Background: a sprung rocker latches the lid of a pool cleaner. This hidden piece carries the rocker under the lid and limits its swing.

Measured from the rocker's pivot:
- The pivot is a 3 mm steel pin, 30 mm long. The rocker's lugs take up 10.7 mm each side of the middle.
- Two bosses of the lid, for 3.5 mm screws, end 17.5 mm below the pivot, 9 mm ahead and 33 mm to each side.
- The rocker's arm hangs down 5.1 to 7.9 mm ahead of the pivot, 22.4 mm wide. It must stop at rest and after swinging 13° rearward.
- A coil spring, 7 mm outside, of 0.6 mm wire, stands 15 mm ahead; its foot is 17.5 mm below the pivot.
- The nose passes below: nothing may hang lower than 22 mm within 6 mm of the middle, or 28 mm elsewhere.

It works wet. Annual need: 30,000.

One plate can do all three jobs: hold the pin, seat the spring and stop the arm. It is 2.5 mm thick and 26 x 78 mm, and lies flat against the two bosses, so its underside ends 20 mm below the pivot.

The arm passes through an opening 23.4 mm wide. Its front edge, 7.95 mm ahead of the pivot, stops the arm at rest. Its rear edge, 0.6 mm ahead, stops it at 13°. No separate stops are needed, and nothing is adjusted.

Two ears rise beside the rocker, with 0.6 mm of room each side of its arm and 1.3 mm beside its lugs. Their holes are 0.08 mm under the pin and grip it, so only the rocker turns. A 5.4 mm peg centres the spring.

I mould it in acetal, which is tough, slides well against the arm and hardly swells in water.

The model, in FreeCAD:

```python
"""Latch frame. X points forward, Y left and Z up; the rocker's pivot runs along Y at x = 274, z = 235."""

import math
import FreeCAD as App
import Part
from FreeCAD import Vector

DRAFT = 1
SKIN = 2.5  # thickness of the plate
SMALL_SCREW = dict(d=3.5, long=13, pilot=2.8, clear=3.9, boss=7.5)
PRESS = 0.08
HINGE_PIN_D = 3
LATCH_AXIS = (274, 235)
LATCH_SWING = 13
LATCH_ARM_X = (279, 282)
LATCH_HALF = 11
LATCH_FRAME_Z = 215
LATCH_SCREW = (283, 33)
SPRING_X = 289
SPRING_D = 7
SPRING_WIRE = 0.6


def tan(degrees):
    return math.tan(math.radians(degrees))


def peg(x, y, z0, z1, d, draft=DRAFT):
    """A round boss or core pin, d across at z0, that narrows toward z1."""
    if not draft:
        return Part.makeCylinder(d / 2, z1 - z0, Vector(x, y, z0))
    return Part.makeCone(d / 2, d / 2 - (z1 - z0) * tan(draft), z1 - z0, Vector(x, y, z0))


def ear(x0, x1, y0, y1, z0, z1, front):
    """A block from z0 to z1 that narrows upward by DRAFT, and by front on its +X side."""
    slim = (z1 - z0) * tan(DRAFT)
    # the wedge narrows along its Y, which is then turned up to Z
    wedge = Part.makeWedge(x0, z0, -y1, -y1 + slim, x0 + slim,
                           x1, z1, -y0, -y0 - slim, x1 - (z1 - z0) * tan(front))
    return wedge.rotated(Vector(0, 0, 0), Vector(1, 0, 0), 90)


x, z = LATCH_AXIS
top, gap, drop = LATCH_FRAME_Z + SKIN, LATCH_HALF + 0.7, z - LATCH_FRAME_Z
stop = x + (LATCH_ARM_X[0] + 0.04 - x) / math.cos(math.radians(LATCH_SWING)) - drop * tan(LATCH_SWING)

width = 2 * LATCH_SCREW[1] + 12
plate = Part.makeBox(26, width, SKIN, Vector(LATCH_SCREW[0] - 1 - 13, -width / 2, LATCH_FRAME_Z))
plate = plate.makeFillet(4, [e for e in plate.Edges if abs(e.Length - SKIN) < 1e-6])
slot = Part.makeBox(LATCH_ARM_X[1] - 0.05 - stop, 2 * gap, SKIN + 2, Vector(stop, -gap, LATCH_FRAME_Z - 1))  # its ends stop the latch
screws = [peg(LATCH_SCREW[0], y, LATCH_FRAME_Z - 1, top + 1, SMALL_SCREW["clear"], 0) for y in (LATCH_SCREW[1], -LATCH_SCREW[1])]
plate = plate.cut([slot] + screws)

left = ear(x - 4, x + 8, gap + 0.1, gap + 3.2, top, z + 3, 15)
right = ear(x - 4, x + 8, -gap - 3.2, -gap - 0.1, top, z + 3, 15)
spring_peg = peg(SPRING_X, 0, top, top + 2.5, SPRING_D - 2 * SPRING_WIRE - 0.4)
frame = plate.multiFuse([left, right, spring_peg]).removeSplitter()

hinge_pin = Part.makeCylinder((HINGE_PIN_D - PRESS) / 2, 40, Vector(x, -20, z), Vector(0, 1, 0))
frame = frame.cut([hinge_pin, peg(SPRING_X, 0, LATCH_FRAME_Z, top + 1, 2.4, 0)])

result = frame.removeSplitter()
Part.show(result)
```
